- Drives one rubber track of a window cleaning robot through the toothed belt inside it.
- Belt: T5 profile, 18 mm wide. Each turn must move it 90 mm.
- Shaft: 4.96 mm, with a flat 1.5 mm from the axis that runs 7 mm to each side of the belt's middle. At one end of the flat the shaft is round again; at the other it steps down to a 3 mm journal, over which the pulley and then the belt are slid on.
- Bearing faces stand 7.2 mm to each side of the middle, and housing walls 11 mm. The faces are on bosses that rise from the walls, 13 mm across on the side away from the journal and 10 mm on the journal's.
- The belt is slid on from one side during assembly. The idler, 60 mm away, guides both belt edges.
- The track's outside runs at 17 mm radius and touches the glass; the pulley mustn't.
- Torque 0.32 N m running, 0.5 N m at a stall, 39 rpm, both ways.
- Damp, with no lubrication at the belt.
- 120,000 a year, two per robot.

90 mm of belt at 5 mm pitch makes 18 teeth. Acetal suits them: it runs dry against the belt and takes up little water, and it moulds to size.

The toothed rim is 18.4 mm wide. It has one flange, 31.2 mm across, so the belt slides on from the other side and the flange stays 1.4 mm inside the track's running surface.

A solid wheel would shrink unevenly, so both faces are cored down to a 2 mm web with five ribs each. At the thinnest, about 1.5 mm of rim remains under the tooth gaps. The hub is 14 mm long, which leaves 0.2 mm to each bearing face.

The bore has a flat to match the shaft and tapers by 0.5 degrees from both ends to 5.0 mm in the middle. A lead-in at the flange's end takes 0.6 mm of the flat's length. At 0.5 N m the flat carries about 375 N on half its width, 2 x 13.4 mm: 14 MPa on average once bedded in.

The model, in CadQuery:

```python
"""Drive pulley."""

import math
import cadquery as cq

WALL = 2
RIB = 1.2
FINE_DRAFT = 0.5  # degrees
INNER_R, ROOT_R = 0.8, 0.5  # where the web meets the rim, and where it meets the hub
LEAD_IN = 0.3  # half the chamfer at the bore's mouth
BELT_PITCH = 5
PULLEY_TEETH = 18
BELT_TOOTH = (2.65, 1.78, 1.2)
PITCH_R = BELT_PITCH * PULLEY_TEETH / (2 * math.pi)
PULLEY_R, FLANGE_R, PULLEY_W, HUB_L = PITCH_R - 0.5, 15.6, 18.4, 14
SHAFT_D = 5
SHAFT_FLAT = 1.5


def lean(height, draft=FINE_DRAFT):
    return abs(height) * math.tan(math.radians(draft))


def pocket(side, face, end):
    """The ring-shaped hollow between hub and rim, open at face; the hub ends at end."""
    web = side * WALL / 2
    hub_r = SHAFT_D / 2 + WALL + 0.2
    return (
        cq.Workplane("XZ")
        .polyline([
            (0, end),
            (hub_r, end),
            (hub_r + lean(end - web), web),
            (rim, web),
            (rim + lean(face - web), face),
            (0, face),
        ])
        .close()
        .revolve(360, (0, 0, 0), (0, 1, 0))
        .edges("<Z" if side > 0 else ">Z")
        .edges(cq.selectors.RadiusNthSelector(0))
        .fillet(ROOT_R)
        .edges("<Z" if side > 0 else ">Z")
        .edges(cq.selectors.RadiusNthSelector(-1))
        .fillet(INNER_R)
    )


# T5 pulley with one flange
root, tip, high = BELT_TOOTH
edge, rim = PULLEY_W / 2, PULLEY_R - high - 1.9

groove = [
    (PULLEY_R + 0.2, root / 2 + 0.25),
    (PULLEY_R - high - 0.2, tip / 2 + 0.05),
    (PULLEY_R - high - 0.2, -tip / 2 - 0.05),
    (PULLEY_R + 0.2, -root / 2 - 0.25),
    (PULLEY_R + 0.2, root / 2 + 0.25),
]
teeth = (
    cq.Sketch()
    .circle(PULLEY_R)
    .push([cq.Location((0, 0, 0), (0, 0, 1), 90 + i * 360 / PULLEY_TEETH) for i in range(PULLEY_TEETH)])
    .polygon(groove, mode="s")
    .reset()
    .clean()
)
wheel = cq.Workplane("XY", origin=(0, 0, -edge)).placeSketch(teeth).extrude(PULLEY_W, taper=FINE_DRAFT)
flange = cq.Workplane("XY", origin=(0, 0, -edge - RIB)).circle(FLANGE_R).extrude(RIB)
wheel = wheel.union(flange)

for side, face in ((1, edge), (-1, -edge - RIB)):
    wheel = wheel.cut(pocket(side, face, side * HUB_L / 2))

# Ribs from the hub to the rim, on both sides of the web
rib_start, rib_end = SHAFT_D / 2 + 1, rim + 0.5
rib_h = HUB_L / 2 - 1 - WALL / 2
ribs = (
    cq.Workplane("XY", origin=(0, 0, WALL / 2))
    .polarArray((rib_start + rib_end) / 2, 0, 360, 5)
    .rect(rib_end - rib_start, RIB + 2 * lean(rib_h))
    .extrude(rib_h, taper=FINE_DRAFT)
)
wheel = wheel.union(ribs).union(ribs.mirror("XY"))

# Flatted bore, drafted from both ends to the middle
bore_r = SHAFT_D / 2 + lean(HUB_L / 2)
flat = SHAFT_FLAT + 0.02 + lean(HUB_L / 2)
half_flat = math.sqrt(bore_r**2 - flat**2)
bore = (
    cq.Workplane("XY", origin=(0, 0, -HUB_L / 2))
    .moveTo(flat, -half_flat)
    .lineTo(flat, half_flat)
    .threePointArc((-bore_r, 0), (flat, -half_flat))
    .close()
    .extrude(HUB_L / 2, taper=FINE_DRAFT)
)
wheel = wheel.cut(bore).cut(bore.mirror("XY"))

lead_in = cq.Solid.makeCone(SHAFT_D / 2 + 2 * LEAD_IN, SHAFT_D / 2, 2 * LEAD_IN, cq.Vector(0, 0, -HUB_L / 2))
wheel = wheel.cut(cq.Workplane(obj=lead_in))

result = wheel
```
